This is the front end of a 12 N m servo motor that drives a robot's elbow. It joins the motor to the machine and carries the shaft's front bearing.

- Machine side: a flat pad 135 mm square, a pilot bore of 110.1 mm, and four M8 threads on a 145 mm circle, on the pad's diagonals. Screws go in from the motor's side.
- Motor side: a tube with a 102 mm bore and four M5 threads on a 123 mm circle, 22.5° above and below the horizontal on both sides. These screws go in from the machine side, before mounting.
- Bearing 25 × 52 × 15 mm, pushed in from the motor side. Shaft seal 40 × 7 mm, from the machine side.
- 4,200 rpm; peak reaction torque 29 N m; grease beyond the seal.
- 40 a year.

Pilot, bearing and tube must share one axis, so this is a turned part. I turn it from both sides in 6061, then mill it to a 130 mm square, which fits the 135 mm pad. The corners stay round at 165 mm and carry the M8 holes.

The plate is 18 mm thick, with a 110 mm pilot 4 mm high in front and a 101.9 mm spigot 4 mm long in the tube. The bearing's seat is 51.99 mm, a light press, and 15 mm deep. Between bearing and seal stands a 4 mm shoulder with a 37 mm bore. It backs the bearing's outer ring and stays clear of the inner one.

The M5 heads sink 5.5 mm, so the flange lies flat on the machine. Their counterbores pass the pilot by 1.5 mm. At the M8 circle 29 N m is only 100 N a screw, so friction holds it easily.

The model, in CadQuery:

```python
"""Medium motor flange."""

import math
import cadquery as cq

FIT = 0.1
SNUG = 0.01
MEDIUM = dict(size=130, corner=165, circle=145, bolt=8, pilot=110, flange=18, tie=5, ties=123, bearing="6205", seal=40, stator=108)
SPIGOT = 4
SEAL_W = 7
TIE_ANGLES = (22.5, 157.5, 202.5, 337.5)
BEARINGS = {"6000": (10, 26, 8), "6003": (17, 35, 10), "6005": (25, 47, 12), "6205": (25, 52, 15), "6206": (30, 62, 16), "6810": (50, 65, 7), "6901": (12, 24, 6), "6908": (40, 62, 12)}
THREAD = {3: (0.5, 3.4, 6.5), 4: (0.7, 4.5, 8), 5: (0.8, 5.5, 10), 6: (1, 6.6, 11), 8: (1.25, 9, 15), 10: (1.5, 11, 18), 12: (1.75, 13.5, 20), 16: (2, 17.5, 26), 20: (2.5, 22, 33)}


def polar(r, angle):
    return r * math.cos(math.radians(angle)), r * math.sin(math.radians(angle))


def rod(d, z0, z1):
    return cq.Workplane("XY", origin=(0, 0, z0)).circle(d / 2).extrude(z1 - z0)


def housing(number):
    return BEARINGS[number][1] - SNUG


m = MEDIUM
edge = 0.5
width = BEARINGS[m["bearing"]][2]
start = -m["flange"] - SPIGOT

# Square plate with turned corners, and a spigot on each side
flange = (
    rod(m["corner"], -m["flange"], 0)
    .edges("%CIRCLE")
    .chamfer(edge)
    .intersect(cq.Workplane("XY").box(m["size"], m["size"], 100))
    .union(rod(m["stator"] - 6 - FIT, start, -m["flange"]))
    .union(rod(m["pilot"], 0, SPIGOT))
)

# Bearing housing, shaft opening and seal seat
flange = (
    flange.cut(rod(m["seal"] - 3, start, SPIGOT))
    .cut(rod(housing(m["bearing"]), start, start + width))
    .cut(rod(m["seal"], SPIGOT - SEAL_W, SPIGOT))
)

# Outside corners of the spigots and of the lip between bearing and seal
flange = flange.faces(">Z or <Z").edges("%CIRCLE").chamfer(edge)
flange = flange.edges("%CIRCLE").edges(cq.selectors.RadiusNthSelector(0)).chamfer(edge)

# Motor bolts and counterbored tie screws
flange = (
    flange.copyWorkplane(cq.Workplane("XY"))
    .polarArray(m["circle"] / 2, 45, 360, 4)
    .hole(THREAD[m["bolt"]][1], m["flange"])
    .copyWorkplane(cq.Workplane("XY"))
    .pushPoints([polar(m["ties"] / 2, a) for a in TIE_ANGLES])
    .cboreHole(THREAD[m["tie"]][1], THREAD[m["tie"]][2], m["tie"] + 0.5, m["flange"])
)

result = flange
```
